Each hip of a walking frame needs a part that passes 60 N m from a gearbox to the leg, two a year. Distances run outward from the face on which the leg's plate lies. That plate is 3 mm thick, with a 30.3 mm centre hole and eight clearance holes for M5 on a 42 mm circle. A bearing's inner ring, bore 30 mm, lies from 11 to 21 mm, where the gearbox's shoulder backs it. The gearbox's 20 mm shaft comes in to 1.5 mm, with two opposed 6 mm keys 18 mm long; an M8 screw in its end and a round end plate, 25.8 mm across, pull everything against that ring. A fixed collar begins at 7.5 mm. It is 54 mm across with a 40 mm bore, and has arcs at 21.5 mm radius for two opposed 5 mm stop pins, which this part carries. The leg can tilt the joint with 64 N m.

Everything here is concentric, so the part is turned, then broached for its two keyways. The tight place is the hub: it fits a 30 mm bearing outside and a 20 mm keyed shaft inside, which leaves 1.9 mm at the corners of the keyways. That calls for 42CrMo4. At 60 N m each key carries 3 kN, or 3,000 / (18 × 2.5) = 67 MPa if both share equally.

The rim is 54 mm across, so that it covers the collar and its arcs, and 7 mm thick, 0.5 mm clear of it. A 37 mm shoulder passes through the collar's bore and bears on the inner ring. The hub ends at 20.5 mm, 0.5 short of the gearbox's shoulder, so the M8 screw clamps the ring and not the hub.

A 3 mm spigot centres the leg's plate, and a recess 26 mm wide and 4 deep takes the end plate. The stop pins are pressed in midway between two of the eight M5 threads, where the most metal is left.

The part in CadQuery (millimetres):

```python
"""Hip flange."""

import cadquery as cq

PLATE = 10
STEEL_T = 3
LEAD_IN = 0.5
HIP_BEARING = (30, 55, 10)
KEY = {8: (2, 1.2, 1), 12: (4, 2.5, 1.8), 20: (6, 3.5, 2.8)}  # DIN 6885 by shaft: width, depth in the shaft, depth in the hub
PIN_FIT = 0.01
HIP_GAP = 2
SHAFT_D = 20
FLANGE_D, FLANGE_T, SPIGOT_D, FLANGE_PCD, FLANGE_SCREWS = 54, 7, 30, 42, 8
HIP_SPIGOT_L = STEEL_T
HIP_SEAT, HIP_SHOULDER_D, END_RECESS = 8, 37, (26, 4)  # the bearing's depth in the fixed plate that carries the collar; what bears on its inner ring; room for the end plate
END_SHORT = 0.5
HIP_STOP = dict(pin=5, at=21.5, play=0.2)
HIP_STOP_TURN = 180 / FLANGE_SCREWS  # the pins stand midway between two screws

HIP_HUB_END = FLANGE_T + HIP_GAP + PLATE - HIP_SEAT + HIP_BEARING[2]
HIP_HUB = [(HIP_SHOULDER_D / 2, FLANGE_T), (HIP_SHOULDER_D / 2, HIP_HUB_END - HIP_BEARING[2]), (HIP_BEARING[0] / 2, HIP_HUB_END - HIP_BEARING[2]),
           (HIP_BEARING[0] / 2, HIP_HUB_END - END_SHORT - LEAD_IN), (HIP_BEARING[0] / 2 - LEAD_IN, HIP_HUB_END - END_SHORT)]
HIP_FLANGE = dict(spigot=HIP_SPIGOT_L, hub=HIP_HUB, rim=FLANGE_D / 2)


def flange_profile(spigot, hub, rim):
    """z = 0 is the face that the plate is screwed to; the spigot centres the plate."""
    b, h, c = SHAFT_D / 2, SPIGOT_D / 2, LEAD_IN
    return [(b, -spigot), (h - c, -spigot), (h, c - spigot), (h, 0), (rim, 0), (rim, FLANGE_T), *hub, (b, hub[-1][1])]


body = cq.Workplane("XZ").polyline(flange_profile(**HIP_FLANGE)).close().revolve(360, (0, 0, 0), (0, 1, 0))

key_width, _, key_depth = KEY[SHAFT_D]
keyways = (
    cq.Workplane("XY", origin=(0, 0, -HIP_SPIGOT_L))
    .rect(SHAFT_D + 2 * key_depth, key_width)
    .extrude(HIP_SPIGOT_L + HIP_HUB[-1][1])
)

screw_holes = (
    cq.Workplane("XY")
    .polarArray(FLANGE_PCD / 2, 0, 360, FLANGE_SCREWS)
    .circle(5 / 2)
    .extrude(FLANGE_T)
)

recess_d, recess_depth = END_RECESS
end_recess = cq.Workplane("XY", origin=(0, 0, -HIP_SPIGOT_L)).circle(recess_d / 2).extrude(recess_depth)

stop_holes = (
    cq.Workplane("XY")
    .polarArray(HIP_STOP["at"], HIP_STOP_TURN, 360, 2)
    .circle((HIP_STOP["pin"] - PIN_FIT) / 2)
    .extrude(FLANGE_T)
)

result = body.cut(keyways).cut(screw_holes).cut(end_recess).cut(stop_holes)
```
